- Task: store and wind the lifting line of a delivery drone, turned directly by a motor.
- Datum: the axis, midway between two side plates whose inner faces lie at ±38 mm.
- Line: 30 m of 1 mm braid, laid at 1.2 mm a turn over 60 mm. The inner end must be tied off.
- Bearings: 6 × 15 × 5 mm, from the plates' inner faces outward.
- Drive end: a coupler grips 6 mm shaft with two flats at 90°, 2.5 mm from the axis, from −53 to −46.5.
- Other end: a brake and a pinion share one such flat from 44 to 72, on 6 mm shaft.
- The line guide's nut comes within 31 mm of the axis.
- Loads: 46 N to lift, about 1.3 times that with friction; 120 N occasional peak. The motor gives 1.0 N m continuously.
- Speed up to 1,600 rpm. 100 a year.

The motor limits the winding radius: 1.0 N m / (46 × 1.3 N) = 16.7 mm. A 16 mm core, 61 mm long, takes 30 m in eight layers of 50 turns. The full winding is then 32 mm across, and the line's centre acts at 15.5 mm.

Flanges of 44 mm stand 6 mm above the full winding, and clear the guide's nut by 9 mm.

Barrel and shafts are one piece, so no joint between them carries the lifting torque. At 120 N it is 1.9 N m, or 44 MPa in a round 6 mm shaft and more at the flats. That is why I choose 7075 over a softer alloy. Both journals are turned in one chucking, to run true with each other. The flats are milled afterwards.

Shoulders of 8.4 mm meet only the bearings' inner rings, with 0.05 mm of end play at each side. The line passes through a 2 mm hole in one flange, and its knot lies in the 5.5 mm between flange and plate.

CAD program (OpenSCAD, mm):

```openscad
// Spool.

$fn = 96;

SPOOL_CORE = 16;
SPOOL_W = 61;
SPOOL_FLANGE = 44;
FLANGE_T = 2;
JOURNAL = 6;
SHOULDER = 8.4;
FLAT = 2.5;
SIDE_X = 38;
SIDE_T = 6;
END_PLAY = 0.05;
DRIVE_END = -53;  // the spool's journals
GEAR_END = 72;
BRAKE_X = SIDE_X + SIDE_T;
LINE_HOLE = [10.5, 2];  // radius, diameter; the knot lies in the 5.5 gap between flange and plate
EPS = 0.01;

// The half section from a flange's rim to the journal's end, for an end at that distance from the middle.
function spool_end(end) =
    let (rim = SPOOL_FLANGE / 2, face = SPOOL_W / 2 + FLANGE_T, stop = SIDE_X - END_PLAY)
    [
        [rim, face - 0.4],
        [rim - 0.4, face],
        [SHOULDER / 2, face],
        [SHOULDER / 2, stop],
        [JOURNAL / 2, stop],
        [JOURNAL / 2, end - 0.4],
        [JOURNAL / 2 - 0.4, end]
    ];

// The same half section at the low end, from the journal's end to the rim.
function low_end(points) =
    [for (i = [len(points) - 1 : -1 : 0]) [points[i][0], -points[i][1]]];

FLAT_L = 6.5;
// angle about the axis, start, end
SPOOL_FLATS = [
    [180, DRIVE_END - EPS, DRIVE_END + FLAT_L],  // for the coupler
    [90, DRIVE_END - EPS, DRIVE_END + FLAT_L],
    [90, BRAKE_X, GEAR_END + EPS]  // for brake and pinion
];

barrel = [
    [SPOOL_FLANGE / 2, -SPOOL_W / 2],
    [SPOOL_CORE / 2, -SPOOL_W / 2],
    [SPOOL_CORE / 2, SPOOL_W / 2],
    [SPOOL_FLANGE / 2, SPOOL_W / 2]
];

module flat(angle, start, end) {
    rotate([0, 0, angle])
        translate([FLAT, -JOURNAL / 2, start])
            cube([2, JOURNAL, end - start]);
}

difference() {
    rotate_extrude()
        polygon(concat(
            [[0, DRIVE_END]],
            low_end(spool_end(-DRIVE_END)),
            barrel,
            spool_end(GEAR_END),
            [[0, GEAR_END]]
        ));

    for (f = SPOOL_FLATS)
        flat(f[0], f[1], f[2]);

    // the line's end is tied here
    translate([LINE_HOLE[0], 0, SPOOL_W / 2 - EPS])
        cylinder(d = LINE_HOLE[1], h = FLANGE_T + 2 * EPS);
}
```
